A pneumatic piston reaches its front wall 180 times a minute at about 60 mm/s. It needs a soft stop there, which also keeps a magnet in place.

- The stop sits in a groove of the piston rod, 7 mm at the root and 1.5 mm wide. Behind it is a 9.9 mm hub; in front the rod is 7.94 mm, and the stop must pass over it at assembly.
- The magnet, 14.5 mm outside and 10 mm inside, slides on the hub and ends flush with it.
- The front wall is flat, with a hole 8.6 mm wide at its mouth. The cylinder bore is 16 mm.
- With the fingers free, the full push of 171 N rests on the stop.
- Greased, filtered air; 5,000 a year.

The ring has to stretch over the rod, close into its groove and take repeated knocks. TPU does all three, and injection moulding gives the finished ring with no cutting.

Its 7 mm bore fits the groove's root. Passing the 7.94 mm rod stretches it by 13%. The thickness of 1.5 mm fills the groove, so the ring cannot shift along the rod.

The outside diameter is 13 mm. That overlaps the magnet by 1.5 mm all round its 10 mm bore, and leaves 1.5 mm to the cylinder wall for air and for the ring to bulge. Against the front wall it bears from 8.6 to 13 mm, an area of 75 mm², so 171 N gives 2.3 MPa. Both faces are flat, and it fits either way round.

The part in build123d (millimetres):

```python
"""Bumper."""

from build123d import *

BUMPER_D, BUMPER_BORE, BUMPER_T = 13, 7, 1.5

with BuildPart() as bumper:
    with BuildSketch():
        Circle(BUMPER_D / 2)
        Circle(BUMPER_BORE / 2, mode=Mode.SUBTRACT)
    extrude(amount=BUMPER_T)

result = bumper.part
```
